A floor scrubber's brush deck is pressed down by two coil springs, and each needs a core that keeps it from bowing out; the spring has a 23 mm bore, a free length of 150 mm and a force of up to 67 N, and stands on the deck's 8 mm plate, which has a 9 mm hole on the spring's axis. Above it the underside of a 6 mm chassis plate is 121 mm from the deck at work, 131 mm at the deck's lowest and 71 mm when it is raised, and the core passes through a slot there, 15.5 mm wide and 26 mm long, as the deck moves about 4 mm forward and 2 mm back. Spray reaches it all the time; 400 a year.

The core must never leave its slot, or the deck could not rise again. At the deck's lowest point the top of the chassis plate is 131 + 6 = 137 mm away, so I make the rod 140 mm long.

A diameter of 14 mm leaves 0.75 mm on each side in the slot's width. In the spring's bore there are 4.5 mm all round, just more than the 4 mm that the deck moves forward under the spring's upper end. Near the top of the lift the spring is squeezed by 150 - 71 = 79 mm, over half its length, and bows, so there its coils do lean and scrape on the core.

Bright stainless bar already has the diameter and the finish. It only needs sawing, chamfering and tapping, and it stands the spray without paint.

The lower end has an M8 thread, 15 mm deep, for a screw that comes up through the hole in the deck plate. The top narrows to 10 mm over its last 2 mm, which helps it into the slot when the deck is hung.

CAD program (OpenSCAD, mm):

```openscad
// Spring rod.

$fn = 96;

PITCH = 1.25;  // M8
ROD_D = 14;
ROD_L = 140;
eps = 0.5;

// A profile of [diameter, z] revolved about z.
module turned(profile) {
    rotate_extrude()
        polygon([for (c = profile) [c[0] / 2, c[1]]]);
}

// A tapped hole of that thread depth, down from z = 0, with the tap drill's run-on and point.
module blind_thread(d, pitch, depth) {
    core = d - pitch;
    end = depth + 3 * pitch;
    turned([
        [0, eps], [d, eps], [d, -depth], [core, -depth],
        [core, -end], [0, -end - 0.3 * core]
    ]);
}

difference() {
    turned([
        [0, 0], [ROD_D - 1, 0], [ROD_D, 0.5],
        [ROD_D, ROD_L - 2], [ROD_D - 4, ROD_L], [0, ROD_L]
    ]);
    rotate([180, 0, 0])
        blind_thread(8, PITCH, 15);
}
```
